Pairs of these hold the live copper bars, 30 mm wide and 10 mm thick, at 40 mm from an earthed steel carrier in a 400 V cabinet. An M8 screw enters each end on the axis, 9 mm deep from the carrier and 8 mm from the bar, and is tightened to 17.5 Nm; the next insulators stand 60 mm away. In a short circuit the bar is pushed sideways with 780 N, half of it on each insulator and 45 mm from the carrier, and at least 8 mm through air and 10 mm along the surface must part bar and carrier, indoors at up to 40 °C, for 8,000 pieces a year.

I mould the post in glass polyester (BMC) over two brass inserts that hold the M8 threads. At 8,000 a year a compression mould pays.

The ends are 30 mm across, as wide as the bar, which gives a broad foot against tipping. Between them the post narrows to 24 mm, which still leaves 5 mm of moulding round each 14 mm insert. This waist is the weakest section. It begins 11 mm above the carrier, so the lever to the bar's middle is at most 34 mm: 390 N x 34 mm / 1,200 mm³ = 11 MPa. The waist's corners have 3 mm radii, which still raise the stress there by up to half, to about 17 MPa; BMC bears about 80 MPa in bending.

A rib at mid-height returns to 30 mm and makes the surface path about 45 mm. The inserts are 16 mm long, so 8 mm of solid moulding parts them. The mould opens across the axis, so waists and rib come free.

CAD program (build123d, mm):

```python
"""Insulator."""

from functools import cache
from build123d import *

INSULATOR_H = 40
INSULATOR_D = 30
INSULATOR_WAIST = 24
INSERT_D = 14
INSERT_L = 16
INSERT_GROOVE = (11, 3)
INSERT_LAND, INSERT_CHAMFER = (INSERT_D, (INSERT_L - INSERT_GROOVE[1]) / 2), 1
CASE_R = 3


def stepped(z, *steps):
    """Half section of a turned piece that starts at z; each step is a diameter and a length."""
    points = [(0, z)]
    for d, length in steps:
        points += [(d / 2, z), (d / 2, z + length)]
        z += length
    with BuildSketch(Plane.XZ) as half:
        Polygon(*points, (0, z), align=None)
    return half.sketch


def insert_section():
    """The buried end is chamfered, so that it leaves no notch in the moulding."""
    steps = stepped(0, INSERT_LAND, INSERT_GROOVE, INSERT_LAND)
    return chamfer(steps.vertices().group_by(Axis.Z)[0].sort_by(Axis.X)[-1], INSERT_CHAMFER)


@cache
def make_insulator():
    end, waist, half = INSULATOR_D / 2, INSULATOR_WAIST / 2, INSULATOR_H / 2
    pocket = INSERTS[0] * insert_section()
    with BuildPart() as insulator:
        with BuildSketch(Plane.XZ) as section:
            Polygon((0, 0), (end, 0), (end, 8), (waist, 11), (waist, half - 4), (end, half - 1.5), (end, half), (0, half), align=None)
            fillet(section.vertices().group_by(Axis.X)[1], CASE_R)
        revolve(axis=Axis.Z)
        revolve(pocket, Axis.Z, mode=Mode.SUBTRACT)
        mirror(about=Plane.XY.offset(half))
    return insulator.part


FLIP = Rot(180, 0, 0)
INSERTS = (Pos(0, 0, INSERT_L) * FLIP, Pos(0, 0, INSULATOR_H - INSERT_L))

result = make_insulator()
```
